- Job: join the lower end of a caravan window's stay to the pane.
- Datum: midway between two fixing points on the pane's inner face, with y up the pane.
- Fixing points: y = ±10. At each, a 7.1 mm hollow pin stands 1.5 mm proud, or up to 1 mm more if the skins are thin. It takes a 3.5 × 16 mm screw with a 6.6 mm head, driven square to the pane. The screw tip should end 7.5 mm beyond the pane's face.
- Stay: pivots at y = −22, 30 mm off the pane, on a 3 × 12 mm cross pin fixed in the stay's eye. The eye is 4.5 mm thick with 4.8 mm radius. From 8.5 mm above the pivot the stay is 12 mm in diameter. It lies parallel to the pane when shut and swings 20 degrees away from it.
- Load: 335 N along the stay at full swing.
- Room: 20 mm wide, up to 50 mm off the pane.
- Damp, −20 to 60 °C. 10,000 a year.

The load sits 30 mm off the pane and tries to tip the bracket, so the foot is long in that direction, 45 × 16 mm. It is 12 mm high and hollow underneath, with 2.5 mm walls and a solid post round each screw. The screw seats are 8.5 mm up, which puts the tips where they are wanted. Recesses 2.5 mm deep take the pins, so the screws clamp the skins.

The fork rises from the foot's lower end and leans away from the screws to the pivot. That leaves a straight path for the driver to both screws and room for the stay's thick part.

Its two cheeks stand 4.6 mm apart at their root, 18 mm below the pin. There they are 4.5 mm thick and 9.7 mm deep, and 335 N loads them with about 43 MPa. PA6-GF30 carries that and moulds in one shot, with a slide for the 3.2 mm pin hole in which the pin's ends turn.

CAD program (FreeCAD, mm):

```python
"""Pane bracket."""

import math

import FreeCAD as App
import Part
from FreeCAD import Vector

DRAFT = 1
STAY_Z = 156
PITCH = 20
CAP_PIN_D = 7.4  # the recess's diameter; the hollow pin has tapered to 7.1 here
PIN_UP, TAKE_UP = 1.5, 1  # the hollow pins end 1 mm short of their recesses' floors, so the screws still clamp skins that are up to 1 mm thin
BRACKET_SEAT = 8.5
SEAT_D = 7.2
CLEAR_D = 3.8
STAY_OFF = 30
LOW_PIVOT = 134
PIN_D = 3
PIN_PLAY = 0.2
BRACKET_L, BRACKET_W, BRACKET_H, BRACKET_WALL = 45, 16, 12, 2.5
FORK_W, FORK_GAP, FORK_R, FORK_FOOT = 14, 5, 5.5, 13
SCREWS = [(-PITCH / 2, 0), (PITCH / 2, 0)]

X, Z = Vector(1, 0, 0), Vector(0, 0, 1)


def polygon_face(points):
    """A flat face within the given corners."""
    return Part.Face(Part.makePolygon(points + points[:1]))


def screw_seats(height, *places):
    """Holes for a fitting's screws: a recess for the hollow pin below, a seat and room for the driver above."""
    top = height + STAY_OFF + FORK_R
    profile = [
        (0, 0),
        (CAP_PIN_D / 2, 0),
        (CAP_PIN_D / 2, PIN_UP + TAKE_UP),
        (CLEAR_D / 2, PIN_UP + TAKE_UP),
        (CLEAR_D / 2, height),
        (SEAT_D / 2, height),
        (SEAT_D / 2 + 0.6, top),
        (0, top),
    ]
    seat = polygon_face([Vector(r, 0, z) for r, z in profile]).revolve(Vector(), Z, 360)
    return [seat.translated(Vector(x, y, 0)) for x, y in places]


def fork_side():
    """The side of the pane bracket's fork: along the stay, and up from the pane."""
    pivot, top = LOW_PIVOT - STAY_Z, STAY_OFF + FORK_R
    profile = [
        (-BRACKET_L / 2 + 0.5, 0),
        (-FORK_FOOT, 0),
        (pivot + FORK_R - 0.5, top),
        (pivot - FORK_R - 0.7, top),
    ]
    side = polygon_face([Vector(-FORK_W / 2, y, z) for y, z in profile]).extrude(X * FORK_W)
    ends = [
        e for e in side.Edges
        if e.BoundBox.ZMin > top - 0.01 and e.BoundBox.XLength > FORK_W / 2
    ]
    return side.makeFillet(FORK_R - 0.2, ends)


def drafted(width, height, draft, z=0):
    """A block along the bracket, up from z, of the given width at its wide end; it widens upwards if the draft is negative."""
    wide = width / 2
    narrow = wide - height * math.tan(math.radians(abs(draft)))
    low, high = (wide, narrow) if draft > 0 else (narrow, wide)
    profile = [(-low, z), (low, z), (high, z + height), (-high, z + height)]
    return polygon_face([Vector(x, 0, h) for x, h in profile]).extrude(Vector(0, -BRACKET_L, 0))


def arc_loop(arcs, inset, z):
    """A closed wire of arcs (x, y, radius, start, end), with lines between them; an arc that runs clockwise is hollow."""
    curves = []
    for x, y, radius, start, end in arcs:
        r = radius - inset if end > start else radius + inset
        angles = [math.radians(a) for a in (start, (start + end) / 2, end)]
        curves.append([Vector(x + r * math.cos(a), y + r * math.sin(a), z) for a in angles])
    edges = []
    for points, following in zip(curves, curves[1:] + curves[:1]):
        edges.append(Part.Arc(*points).toShape())
        if points[2].distanceToPoint(following[0]) > 1e-5:
            edges.append(Part.makeLine(points[2], following[0]))
    return Part.Wire(edges)


def tapered(arcs, height):
    """A block up from the pane within a loop of arcs; it narrows upwards by the draft."""
    inset = height * math.tan(math.radians(DRAFT))
    return Part.makeLoft([arc_loop(arcs, 0, 0), arc_loop(arcs, inset, height)], True, True)


screws = [(0, u) for u, _ in SCREWS]

fork = (
    fork_side()
    .common(drafted(FORK_W - 0.1, STAY_OFF + 2 * FORK_R, 0.6 * DRAFT))
    .cut(drafted(FORK_GAP + 0.2, STAY_OFF, -0.6 * DRAFT, BRACKET_H))
)

# the foot's edges are rounded before it joins the fork
corner_r = 0.9
corner_x, corner_y = BRACKET_W / 2 - corner_r, BRACKET_L / 2 - corner_r
foot = tapered(
    [
        (corner_x, corner_y, corner_r, 0, 90),
        (-corner_x, corner_y, corner_r, 90, 180),
        (-corner_x, -corner_y, corner_r, 180, 270),
        (corner_x, -corner_y, corner_r, 270, 360),
    ],
    BRACKET_H,
)
foot = foot.makeFillet(0.6, [e for e in foot.Edges if e.BoundBox.ZMin > BRACKET_H - 0.01])

# the pockets leave a round post about each screw
pocket_h = BRACKET_H - BRACKET_WALL
post_r, pocket_r = SEAT_D / 2 + 2, 0.8
post_y = PITCH / 2
side_x = BRACKET_W / 2 - BRACKET_WALL - pocket_r
end_y = BRACKET_L / 2 - BRACKET_WALL - pocket_r
beside = math.sqrt((post_r + pocket_r) ** 2 - side_x**2)  # from a post's centre to those of the roundings beside it, along the bracket
touch = math.degrees(math.atan2(beside, side_x))

end_pocket = tapered(
    [
        (side_x, post_y + beside, pocket_r, touch - 180, 0),
        (side_x, end_y, pocket_r, 0, 90),
        (-side_x, end_y, pocket_r, 90, 180),
        (-side_x, post_y + beside, pocket_r, 180, 360 - touch),
        (0, post_y, post_r, 180 - touch, touch),
    ],
    pocket_h,
)
middle_pocket = tapered(
    [
        (side_x, post_y - beside, pocket_r, 0, 180 - touch),
        (0, post_y, post_r, -touch, touch - 180),
        (-side_x, post_y - beside, pocket_r, touch, 180),
        (-side_x, beside - post_y, pocket_r, 180, 360 - touch),
        (0, -post_y, post_r, 180 - touch, touch),
        (side_x, beside - post_y, pocket_r, 180 + touch, 360),
    ],
    pocket_h,
)
pockets = [end_pocket, middle_pocket, end_pocket.mirror(Vector(), Vector(0, 1, 0))]

pin_hole = Part.makeCylinder(
    (PIN_D + PIN_PLAY) / 2, 2 * FORK_W, Vector(-FORK_W, LOW_PIVOT - STAY_Z, STAY_OFF), X
)

result = (
    fork.fuse(foot)
    .removeSplitter()
    .cut(pockets)
    .cut(screw_seats(BRACKET_SEAT, *screws))
    .cut(pin_hole)
    .removeSplitter()
)
Part.show(result)
```
